- Job: keep a hoist's round ram from turning in its column while it slides, and stop it at the top if the limit switch fails.
- Datum: the ram's axis, and z = 0 at the height where the stop must act. Sizes in mm.
- Ram: 70 diameter, hard-chromed. Its keyway is 10.1 wide, with its floor 30.8 from the axis and ends rounded to 5. At full lift the keyway's lower end arrives at z = 0.
- Column: bore 78, top at z = 45. Two 6.6 holes pass its wall on the keyway's centre line at z = 10 and 33, with seats for screw heads 44 from the axis.
- A guide bush ends at z = -2.
- Turning load: 50 N m, when someone pushes the latched load sideways.
- Stop load: 5 kN, in a fault only.
- Motion: 450 at 6 mm/s, greased. 25 a year.

The key rubs on a chromed ram, so it should be the softer, cheaper partner: tin bronze, milled from bar.

It is 10 mm wide, for 0.1 of play in the keyway, and 43 mm long, which keeps it 2 mm below the column's top. Its inner face lies 31 mm from the axis, 0.2 clear of the keyway's floor. The back is flat at 38.6, so its edges just pass inside the 78 mm bore. Two M6 threads go right through for screws from outside.

50 N m at 33 mm are 1.5 kN. The flank bears on roughly 33 x 3.6 mm, which makes 13 MPa.

The ends are rounded to 4.9 mm to meet the keyway's round end over its whole width. A 5 kN stop presses there with about 140 MPa, close to the bronze's yield. It may mark the key, which two screws release.

The part in OpenSCAD (millimetres):

```openscad
// Ram key.

$fn = 96;

KEY_Z = 1092;
KEY_SCREWS = [1102, 1125];

key_width = 10;
key_length = 43;
key_r = 4.9;
key_y = [-38.6, -31];
screw_d = 6;
eps = 1;

module key_outline() {
    offset(r = key_r)
        offset(delta = -key_r)
            translate([-key_width / 2, 0])
                square([key_width, key_length]);
}

module key() {
    difference() {
        translate([0, key_y[1], 0])
            rotate([90, 0, 0])
                linear_extrude(height = key_y[1] - key_y[0])
                    key_outline();

        for (z = KEY_SCREWS)
            translate([0, key_y[1] + eps, z - KEY_Z])
                rotate([90, 0, 0])
                    cylinder(d = screw_d, h = key_y[1] - key_y[0] + 2 * eps);
    }
}

key();
```
